This gear takes the drive from the motor's pinion and passes it to the next gear in a greased toy gearbox. It spins freely on a fixed 2 mm steel pin.

Heights are along that pin, from the plane of the gear's back. Case bosses stand at -0.2 and 7.1 mm and hold it endwise.
- Motor pinion: 8 teeth, module 0.5, 20 degrees, shifted out by 0.35 module, axis 10.46 mm away, teeth from -0.1 to 3.3 mm. Reduction here 4.25 to 1.
- Next wheel: 36 teeth, module 0.5, shifted in by 0.35 module, axis 11.96 mm away, teeth from 3.2 to 5.6 mm. Reduction here 3 to 1.

Expect 2,140 rpm running free and 10.6 mN m when the motor is stalled. 20,000 are needed a year.

The two ratios give 34 teeth for the wheel and 12 for the pinion, both of module 0.5. They are one acetal moulding, so no joint between them can slip.

The wheel is 2.4 mm wide and ends 0.8 mm below the next wheel. The pinion's teeth run up to 6.6 mm and cover that wheel's full width. In a stall they see 10.6 mN m / 3 mm = 3.5 N, which is little for them.

Overall length is 6.9 mm, 0.4 mm less than the room between the bosses. The top ends in a plain collar, 4.4 mm across, so that a smooth face and not the tooth ends rubs on the boss. On the back, a ring 0.5 mm deep keeps the moulding gates below the running face. A recess in the wheel's front leaves a 1.5 mm web and evens out the thickness. The 2.1 mm bore turns on the pin with 0.1 mm of play and has a lead-in at both ends.

CAD program (CadQuery, mm):

```python
"""First gear."""

import math
import cadquery as cq

BORE_LEAD_IN = 0.2


def polar(radius, angle, about=(0, 0)):
    return about[0] + radius * math.cos(math.radians(angle)), about[1] + radius * math.sin(math.radians(angle))


MODULE, PRESSURE_ANGLE, SHIFT, DEDENDUM, BACKLASH, TIP_RELIEF = 0.5, 20, 0.35, 1.25, 0.08, 0.04
FIRST_TEETH = 34
SMALL_TEETH = 12
LARGE_TEETH = 36
GEAR_W = 2.4
GEAR_L = 6.9
GEAR_BORE = 2.1
COLLAR_D, COLLAR_H = 4.4, 0.3  # a plain thrust face on each pinion's end
GATE_WELL, GATE_WELL_DEPTH = (2.4, 4.2), 0.5  # a ring in each gear's back, in which its gates lie sunk
GEAR_RECESS, GEAR_HUB_R, GEAR_RIM_R = 0.9, 4.3, 6.6


def tip_radius(teeth, module=MODULE):
    return module * (teeth / 2 + 1 + (SHIFT if teeth <= SMALL_TEETH else -SHIFT)) - TIP_RELIEF * (teeth < LARGE_TEETH)


def gear_outline(teeth, module=MODULE):
    """An involute gear with a tooth on +x. Pinions are shifted out, and wheels in by as much."""
    shift = SHIFT if teeth <= SMALL_TEETH else -SHIFT
    alpha, pitch = math.radians(PRESSURE_ANGLE), module * teeth / 2
    base, tip, root = pitch * math.cos(alpha), tip_radius(teeth, module), pitch + module * (shift - DEDENDUM)
    thick = module * (math.pi / 2 + 2 * shift * math.tan(alpha)) - BACKLASH / 2

    def flank(r):
        phi = math.acos(min(base / r, 1))
        return math.degrees(thick / 2 / pitch + math.tan(alpha) - alpha - math.tan(phi) + phi)

    low = max(base, root + 0.1)
    middle = 0.6 * low + 0.4 * tip
    wire = cq.Workplane("XY").moveTo(*polar(low, -flank(low)))
    for k in range(teeth):
        a, b = k * 360 / teeth, (k + 1) * 360 / teeth
        wire = (
            wire.threePointArc(polar(middle, a - flank(middle)), polar(tip, a - flank(tip)))
            .lineTo(*polar(tip, a + flank(tip)))
            .threePointArc(polar(middle, a + flank(middle)), polar(low, a + flank(low)))
            .threePointArc(polar(root, (a + b) / 2), polar(low, b - flank(low)))
        )
    return wire.close()


def turned(points):
    """A solid of revolution about Z from (radius, z) points."""
    return cq.Workplane("XZ").polyline(points).close().revolve(360, (0, 0), (0, 1))


def ring_recess(inner, outer, z, depth):
    """A drafted ring to sink into the face at z: upward, or downward if the depth is negative."""
    return turned([(inner, z), (outer, z), (outer - 0.1, z + depth), (inner + 0.1, z + depth)])


def bore(d, length):
    """A through bore with a lead-in at both ends."""
    r = d / 2
    return turned([
        (0, 0),
        (r + BORE_LEAD_IN, 0),
        (r, BORE_LEAD_IN),
        (r, length - BORE_LEAD_IN),
        (r + BORE_LEAD_IN, length),
        (0, length),
    ])


teeth = FIRST_TEETH
width = GEAR_W
length = GEAR_L
pinion = (SMALL_TEETH, MODULE)

gear = (
    gear_outline(teeth).extrude(width)
    .cut(ring_recess(GEAR_HUB_R, GEAR_RIM_R, width, -GEAR_RECESS))
    .union(gear_outline(*pinion).extrude(length - COLLAR_H))
    .union(cq.Workplane("XY").circle(COLLAR_D / 2).extrude(length))
    .cut(ring_recess(*GATE_WELL, 0, GATE_WELL_DEPTH))
    .cut(bore(GEAR_BORE, length))
)

result = gear
```
